Inside a small servo, one carrier holds the motor and potentiometer below and the gears above, and lines up the case with its cover. Both have 38.1 × 18.1 mm recesses, reaching 2.8 mm below their joint and 1.5 mm above it, with case screws at ±17.5, ±7.5 mm. Heights run from the carrier's underside, x from its centre. The motor, at x = −9.75, has a 3.57 mm pinion up to 4.4 mm, driving a 15.63 mm wheel at x = −0.75 between 3.15 and 4.15 mm. That wheel's pin stands in a 5 mm bush. Above the pinion, at x = −10.2, a 4 mm bush needs a seat from 6.3 to 8.3 mm, inside a turning bell of 7.5 mm bore. At x = 10.25 a 6 × 3.5 mm bearing sits at 4.4 mm under 405 N, with a 2.5 mm sensor shaft through it. M1.6 screws hold the motor at y = ±5.5 mm, beside its 5 × 1 mm nose, and the carrier to the case at x = 6.2, y = ±7 mm. The potentiometer, round its shaft, has a 4.5 × 1.5 mm bush, and screw ears at y = ±6.8 mm, 2.5 mm below the carrier. The shop makes 20,000 a year, in two-plate moulds only.

So many seats in one piece at 20,000 a year call for moulding, in PA6-GF30 for stiffness. The plate is 2.8 mm thick. Eight pads, 0.02 mm tight on each side, locate it in both recesses, and the edge between them is relieved by 0.2 mm.

A tapered hood, 6.8 mm at its foot, covers the motor pinion and holds the upper bush. Its room and its window to the wheel open downward, so the core forms them without a slide.

The bearing boss is 6.01 mm with a 2.7 mm hole. It bends at 405 N × 1.85 mm / 20.4 mm³ = 37 MPa. Its 8 mm shoulder is cut off on the wheel's side, where only 0.18 mm separates wheel and boss. Ribs brace its foot. Two posts below take the potentiometer's screws.

The part in build123d (millimetres):

```python
"""Gear deck."""

import math
from collections import namedtuple
from build123d import *

UP = (Align.CENTER, Align.CENTER, Align.MIN)
DOWN = (Align.CENTER, Align.CENTER, Align.MAX)
LENGTH, WIDTH, CORNER = 40.5, 20.5, 0.8
SCREW_X, SCREW_Y = 17.5, 7.5
SCREWS = [(i * SCREW_X, j * SCREW_Y) for i in (1, -1) for j in (1, -1)]
NEST_WALL, NEST_PLAY = 1.2, 0.05  # the wall round the recesses of case and cover, and the play of the motor's and potentiometer's seats
NEST_R = WIDTH / 2 - SCREW_Y - NEST_WALL
LEAD_IN, EDGE_BREAK = 0.3, 0.2
Gear = namedtuple("Gear", "module teeth shift backlash topped", defaults=(0, None))
SHIFT = 0.45
MOTOR_PINION, WHEEL_1 = Gear(0.3, 9, SHIFT), Gear(0.3, 51, -SHIFT, 0.06)
PINION_1, WHEEL_2 = Gear(0.3, 11, SHIFT), Gear(0.3, 52, -SHIFT, 0.06)
PINION_3, WHEEL_4 = Gear(0.5, 10, SHIFT), Gear(0.5, 34, -SHIFT, 0.02)


def centres(pinion, wheel):
    return pinion.module * (pinion.teeth + wheel.teeth) / 2


def tip_d(gear):
    return gear.topped or gear.module * (gear.teeth + 2 + 2 * gear.shift)


OUTPUT_X = 10.25
CENTRE_X = OUTPUT_X - centres(PINION_3, WHEEL_4)
OUTER_X = CENTRE_X - centres(PINION_1, WHEEL_2)
MOTOR_X = CENTRE_X - centres(MOTOR_PINION, WHEEL_1)
DECK_SCREW_X = 6.2
DECK_SCREW_Y = 7
DECK_SCREWS = [(DECK_SCREW_X, side * DECK_SCREW_Y) for side in (1, -1)]
SCREW_HOLE = 2.2
Bearing = namedtuple("Bearing", "bore outside width ring")
LOWER_BEARING = Bearing(6, 13, 3.5, 1)
RING_PRESS = 0.01
BOSS_D = LOWER_BEARING.bore + RING_PRESS
MOTOR_NOSE_D = 5
MOTOR_NOSE_H = 1
MOTOR_SCREW_Y = 5.5
POT_BUSH_D = 4.5
POT_BUSH_H = 1.5
POT_SCREW_Y = 6.8
POT_EAR_Z = 2.5
POT_SCREW_L = 5
DECK_T, DECK_RIM_H, DECK_RIM_W, DECK_RIM_X, DECK_CORNER = 2.8, 1.3, 1.2, 10, 4.2
DECK_PRESS, DECK_RELIEF, DECK_LEAD_IN = 0.04, 0.2, 0.4  # eight pads are a push fit in both nests, and bring the cover's seats in line with the deck's
SIDE_PAD_X, SIDE_PAD_L, END_PAD_Y, END_PAD_L = 12.5, 5, 4, 3
HOOD_D, HOOD_H, HOOD_DRAFT, HOOD_ROOM_D, HOOD_ROOM_H = 6.8, 8.3, 3, 4.2, 4.7
WINDOW_X = CENTRE_X - tip_d(WHEEL_1) / 2 - 0.3
BOSS_SHOULDER_D, BOSS_SHOULDER_H, BOSS_FLAT, BOSS_HOLE = 8, 4.3, 2, 2.7  # the boss bends at 30 MPa at the stall torque, 37 with the arm's worst pull
RIB_T, RIB_H, RIB_SPAN, BOSS_FOOT_R, BOSS_NECK_R = 2, 1.2, 14, 0.15, 0.2
POT_POST_D, POT_PILOT, SMALL_SCREW_HOLE, DRAFT = 3.6, 1.35, 1.8, 1
SPRUE_X, SPRUE_D = 3.5, 2.4  # the stub of the sprue hangs free under the deck, away from the pads and the gasket
BUSH_D = 4
BUSH_SEAT_H = 2
DECK_BUSH_D = 5
PROUD = 0.1


def case_outline(inset=0.0, z=0.0):
    """The plan of the case, or of a recess inside it whose corners are centred on the screws."""
    with BuildSketch(Plane.XY.offset(z)) as outline:
        RectangleRounded(LENGTH - 2 * inset, WIDTH - 2 * inset, NEST_R + NEST_WALL - inset if inset else CORNER)
    return outline.sketch


def drafted(diameter, height, angle=DRAFT):
    """Bottom radius, top radius and height of a round feature with draft."""
    return diameter / 2, diameter / 2 - height * math.tan(math.radians(angle)), height


def hood_room():
    """The room of the motor pinion and the hood's window to the first wheel; both are open downward."""
    with BuildPart() as room:
        with Locations((OUTER_X, 0)):
            Cylinder(HOOD_D / 2, DECK_T, align=UP)
        with Locations((OUTER_X, 0, DECK_T)):
            Cone(*drafted(HOOD_D, HOOD_ROOM_H - DECK_T, HOOD_DRAFT), align=UP)
        split(bisect_by=Plane((WINDOW_X, 0, 0), z_dir=(1, 0, -math.tan(math.radians(DRAFT)))), keep=Keep.TOP)
        with Locations((MOTOR_X, 0)):
            Cone(*drafted(HOOD_ROOM_D, HOOD_ROOM_H), align=UP)
    return room.part


boss_h, inset, rim_h = BOSS_SHOULDER_H + LOWER_BEARING.width, NEST_WALL - DECK_PRESS / 2, DECK_T + DECK_RIM_H
with BuildPart() as deck:
    # the outline, with a lead-in to each nest, is relieved between its pads
    extrude(case_outline(inset), rim_h)
    chamfer(deck.edges().filter_by(Plane.XY), DECK_LEAD_IN)
    with BuildSketch():
        Rectangle(LENGTH, WIDTH)
        add(case_outline(inset + DECK_RELIEF), mode=Mode.SUBTRACT)
        with GridLocations(2 * SIDE_PAD_X, 0, 2, 1):
            Rectangle(SIDE_PAD_L, WIDTH, mode=Mode.SUBTRACT)
        with GridLocations(0, 2 * END_PAD_Y, 1, 2):
            Rectangle(LENGTH, END_PAD_L, mode=Mode.SUBTRACT)
    extrude(amount=rim_h, mode=Mode.SUBTRACT)
    # a rim at each end locates the top cover
    with BuildSketch(Plane.XY.offset(DECK_T)):
        Rectangle(LENGTH - 2 * (NEST_WALL + DECK_RIM_W), WIDTH - 2 * (NEST_WALL + DECK_RIM_W))
        with Locations(*SCREWS):
            Circle(DECK_CORNER / 2, mode=Mode.SUBTRACT)
        Rectangle(2 * DECK_RIM_X, WIDTH)
    extrude(amount=DECK_RIM_H, mode=Mode.SUBTRACT)
    # hood over the motor pinion, which carries the lower bush of the second gear
    with Locations((OUTER_X, 0, DECK_T)):
        Cone(*drafted(HOOD_D, HOOD_H - DECK_T, HOOD_DRAFT), align=UP)
    add(hood_room(), mode=Mode.SUBTRACT)
    with Locations((OUTER_X, 0, HOOD_H)):
        Cylinder(BUSH_D / 2, BUSH_SEAT_H, align=DOWN, mode=Mode.SUBTRACT)
        Cone(BUSH_D / 2, BUSH_D / 2 + LEAD_IN, LEAD_IN, align=DOWN, mode=Mode.SUBTRACT)
    # seat and screw holes of the motor, and the deck's own screw holes
    with Locations((MOTOR_X, 0)):
        Cylinder((MOTOR_NOSE_D + NEST_PLAY) / 2, MOTOR_NOSE_H + PROUD, align=UP, mode=Mode.SUBTRACT)
    with Locations((MOTOR_X, MOTOR_SCREW_Y), (MOTOR_X, -MOTOR_SCREW_Y), *DECK_SCREWS):
        Cylinder(SMALL_SCREW_HOLE / 2, DECK_T, align=UP, mode=Mode.SUBTRACT)
    # seat of the deck bush, which comes from below
    with Locations((CENTRE_X, 0)):
        Cylinder(DECK_BUSH_D / 2, DECK_T, align=UP, mode=Mode.SUBTRACT)
        Cone(DECK_BUSH_D / 2 + EDGE_BREAK, DECK_BUSH_D / 2, EDGE_BREAK, align=UP, mode=Mode.SUBTRACT)
    # boss of the lower bearing; its shoulder and ribs leave room for the first wheel
    with Locations((OUTPUT_X, 0, DECK_T)):
        Cylinder(BOSS_D / 2, boss_h - DECK_T, align=UP)
    chamfer(deck.edges().filter_by_position(Axis.Z, boss_h - 0.01, boss_h + 0.01), LEAD_IN)
    fillet(deck.edges().filter_by(GeomType.CIRCLE).filter_by_position(Axis.Z, DECK_T - 0.01, DECK_T + 0.01).sort_by_distance((OUTPUT_X, 0, DECK_T))[0], BOSS_FOOT_R)
    with BuildPart(mode=Mode.PRIVATE) as shoulder:
        with Locations((OUTPUT_X, 0, DECK_T)):
            Cylinder(BOSS_SHOULDER_D / 2, BOSS_SHOULDER_H - DECK_T, align=UP)
            Cylinder(BOSS_D / 2, boss_h - DECK_T - 2 * LEAD_IN, align=UP)
        fillet(shoulder.edges().filter_by_position(Axis.Z, BOSS_SHOULDER_H - 0.01, BOSS_SHOULDER_H + 0.01).filter_by(GeomType.CIRCLE).sort_by(SortBy.RADIUS)[0], BOSS_NECK_R)
        split(bisect_by=Plane.YZ.offset(OUTPUT_X - BOSS_FLAT))
    add(shoulder.part)
    with BuildSketch(Plane.XY.offset(DECK_T)):
        with Locations((OUTPUT_X, 0)):
            SlotOverall(RIB_SPAN, RIB_T, rotation=90)
            SlotCenterPoint((RIB_SPAN / 4, 0), (RIB_SPAN / 2 - RIB_T / 2, 0), RIB_T)
    extrude(amount=RIB_H)
    # seat, shaft hole and screw posts of the potentiometer
    with Locations((OUTPUT_X, 0)):
        Cylinder((POT_BUSH_D + NEST_PLAY) / 2, POT_BUSH_H + PROUD, align=UP, mode=Mode.SUBTRACT)
        Cylinder(BOSS_HOLE / 2, boss_h, align=UP, mode=Mode.SUBTRACT)
    with Locations((OUTPUT_X, POT_SCREW_Y, -POT_EAR_Z), (OUTPUT_X, -POT_SCREW_Y, -POT_EAR_Z)):
        Cylinder(POT_POST_D / 2, POT_EAR_Z, align=UP)
        Cylinder(POT_PILOT / 2, POT_SCREW_L, align=UP, mode=Mode.SUBTRACT)
    # stub of the sprue, cut off level with the posts
    with Locations(Pos(SPRUE_X, 0) * Rot(180, 0, 0)):
        Cone(*drafted(SPRUE_D, POT_EAR_Z), align=UP)
    # the corners are open round the case screws
    with BuildSketch():
        with GridLocations(2 * SCREW_X + SCREW_HOLE, 2 * SCREW_Y + SCREW_HOLE, 2, 2):
            RectangleRounded(2 * SCREW_HOLE, 2 * SCREW_HOLE, SCREW_HOLE / 2)
    extrude(amount=rim_h, mode=Mode.SUBTRACT)

result = deck.part
```
